- Cools the motor of a handheld sander. It draws air forward through the windings and drives it out past its own rim into the gear housing, which has the outlets.
- Datum: rear face of the bearing retainer ahead of the fan; distances in mm rearward.
- Shaft: 11.5 mm, knurled, turning at 21,000 rpm. The fan is fitted from the front and must turn with it.
- Fixed baffle behind: flat face at 11, with a central air opening 45.5 across.
- Shaft insulation, 15 across, begins at 17.
- Room round the fan: 64 across.
- The air is warm and carries steel and carbon dust.
- 4,000 a year, balanced together with the armature.

Air arrives along the shaft and has to leave at the rim, so this is a radial fan: a 60 mm plate, 2 mm thick, with 17 straight blades on its rear side. The blades run from 18 to 29.8 mm radius. Their outer 7 mm pass in front of the baffle's flat face, which closes the channels between them.

The fan is 9 mm long in an 11 mm space, so it clears retainer and baffle by 1 mm each. Round the rim, at least 2 mm is left for the air to turn forward.

I mould it in PA6-GF30. Blades 1.6 mm thick at the root suit the 2 mm plate, and 1 degree of draft lets them leave the mould in a straight pull.

The rim runs at π x 0.060 x 350 = 66 m/s. A plain disc would see about 0.8 x 1360 x 66² = 5 MPa at its bore; the blades add some, but the nylon has ample reserve.

The bore is 0.09 mm tight over 6 mm, then widens at the rear to start the press.

The model, in build123d:

```python
"""Fan. z runs rearward from its front face, which sits 1 mm behind the retainer's rear face."""

import math
from build123d import *

SHAFT_D = 11.5
FAN_D = 60
Z = Vector(0, 0, 1)


def polar(radius, angle):
    return Vector(radius, 0).rotate(Axis.Z, angle)


def level(z):
    return Plane.XY.offset(z)


def contour(arcs, inset=0):
    """A face bounded counter-clockwise by arcs (x, y, radius; negative if hollow) or corners (x, y) and their tangents."""
    arcs = [(Vector(a[0], a[1]), a[2] - inset if len(a) > 2 else 0) for a in arcs]
    normals = []
    for (p, r), (q, s) in zip(arcs, arcs[1:] + arcs[:1]):
        normals.append(math.degrees(math.atan2((q - p).Y, (q - p).X) - math.acos((r - s) / (q - p).length)))
    edges = []
    for k, ((p, r), (q, s)) in enumerate(zip(arcs, arcs[1:] + arcs[:1])):
        before, after = normals[k - 1], normals[k]
        if r:
            turn = (after - before) % (360 if r > 0 else -360)
            edges.append(Edge.make_three_point_arc(*[p + polar(r, before + turn * t) for t in (0, 0.5, 1)]))
        edges.append(Edge.make_line(p + polar(r, after), q + polar(s, after)))
    return Face(Wire(edges))


def oblong(x0, x1, y0, y1, r=0):
    (x0, x1), (y0, y1) = sorted((x0, x1)), sorted((y0, y1))
    corners = [(x0 + r, y0 + r), (x1 - r, y0 + r), (x1 - r, y1 - r), (x0 + r, y1 - r)]
    return contour([(*c, r) if r else c for c in corners])


def prism(plane, face, height, draft=0, both=False):
    """The face extruded from the plane, narrowing by the draft angle."""
    solid = Solid.extrude(face, Z * abs(height))
    if draft:
        solid = solid.draft(solid.faces().sort_by(Axis.Z)[1:-1], Plane.XY, draft)
    if both:
        solid = solid.fuse(solid.mirror(Plane.XY))
    elif height < 0:
        solid = solid.mirror(Plane.XY)
    return plane * solid


def revolved(profile):
    """A piece that is one revolve about z of corners (radius, z) or (radius, z, fillet)."""
    with BuildPart() as piece:
        with BuildSketch(Plane.XZ) as sketch:
            Polygon(*[p[:2] for p in profile], align=None)
            for r, z, radius in (p for p in profile if len(p) > 2):
                fillet(sketch.vertices().sort_by_distance((r, z, 0))[0], radius)
        revolve(axis=Axis.Z)
    return piece.part


r = FAN_D / 2
with BuildPart() as fan:
    add(revolved([(SHAFT_D / 2 - 0.045, 0), (r, 0), (r, 2), (8.6, 2, 1), (8.4, 9), (SHAFT_D / 2 + 0.1, 9), (SHAFT_D / 2 - 0.045, 6)]))
    with PolarLocations(0, 17):
        add(prism(level(2), oblong(18, r - 0.2, -0.8, 0.8), 7, 1))

result = fan.part
```
